- Guards hoses against knocks from behind and above, where they rise through a slot in a robot's turning column.
- Datum: middle of the rear edge of the column's plate, on its top face; x forward.
- The slot is 144 mm wide and runs from the rear edge to x = 151.
- Hoses rise at x = 50 or more and bend aside below z = 80. Two thin cables carry on upward from x = 75.
- Two M6 threads in the plate, at x = 34, y = ±88. Their button heads are 10.5 mm across, and a straight key comes from above.
- Splashes and oil mist.
- It comes off whenever a hose is changed; 1,200 a year.

A guard open to front and sides is enough here, and one strip of sheet bent twice gives it: foot, upright wall and roof. I laser cut it from 3 mm DC01, stiff enough for knocks, and zinc plate it.

The foot is 48 mm deep, so it ends just behind the hoses and closes the rear of the slot. It is 204 mm wide, to reach past the slot to both threads. Its 7 mm holes keep 10 mm of metal round them.

The wall stands 100 mm high, above the hoses' bends. The roof reaches 55 mm forward, over the hoses' rear side, and stops 20 mm short of the rising cables.

A roof as wide as the foot would cover the screws. So from 91 mm up, wall and roof are only 152 mm wide, and the key passes each side with about 7 mm between screw head and roof edge.

The model, in build123d:

```python
"""Slot cover."""

import math
from build123d import *

X, Y, Z = Vector(1, 0, 0), Vector(0, 1, 0), Vector(0, 0, 1)
BOX_T = 3
PLATE_TOP = 503
PLATE_TAIL = 345
SLOT_HALF = 72


def facing(at, up, x_dir=None):
    """The plane through a point that looks along up."""
    return Plane(origin=at, z_dir=up, x_dir=x_dir or (X if abs(up.X) < 1e-6 else Z.cross(up) * math.copysign(1, up.X)))


def outline(points, plane=Plane.XY):
    """A polygon; a third number rounds that corner."""
    with BuildSketch() as sketch:
        with BuildLine():
            Polyline(*[p[:2] for p in points], close=True)
        make_face()
        for p in (p for p in points if len(p) > 2):
            fillet(sketch.vertices().sort_by_distance((*p[:2], 0))[0], p[2])
    return plane * sketch.face()


def rods(points, up, d, length, mode=Mode.SUBTRACT):
    """Cylinders from the points down against up."""
    add([Solid.make_cylinder(d / 2, length, facing(p - up * length, up)) for p in points], mode=mode)


SLOT_COVER_POINTS = [Vector(-PLATE_TAIL + 34, s * (SLOT_HALF + 16), PLATE_TOP) for s in (-1, 1)]
SLOT_COVER, SLOT_ROOF = (48, 204, 100), (55, 152)  # foot, width and height; depth and width of the roof over the hoses

(foot, width, height), (roof, span), t = SLOT_COVER, SLOT_ROOF, BOX_T
with BuildPart() as part:
    section = [(foot, 0), (0, 0, 2 * t), (0, height, 2 * t), (roof, height), (roof, height - t), (t, height - t, t), (t, t, t), (foot, t)]
    extrude(outline(section, Plane.XZ), width / 2, both=True)
    for s in (-1, 1):  # a key reaches the screws beside the roof
        extrude(outline([(-1, height - 3 * t), (roof, height - 3 * t), (roof, height), (-1, height)], Plane.XZ.offset(s * span / 2)), width, Y * -s, mode=Mode.SUBTRACT)
    rods([Vector(p.X + PLATE_TAIL, p.Y, t) for p in SLOT_COVER_POINTS], Z, 7, t)

result = part.part
```
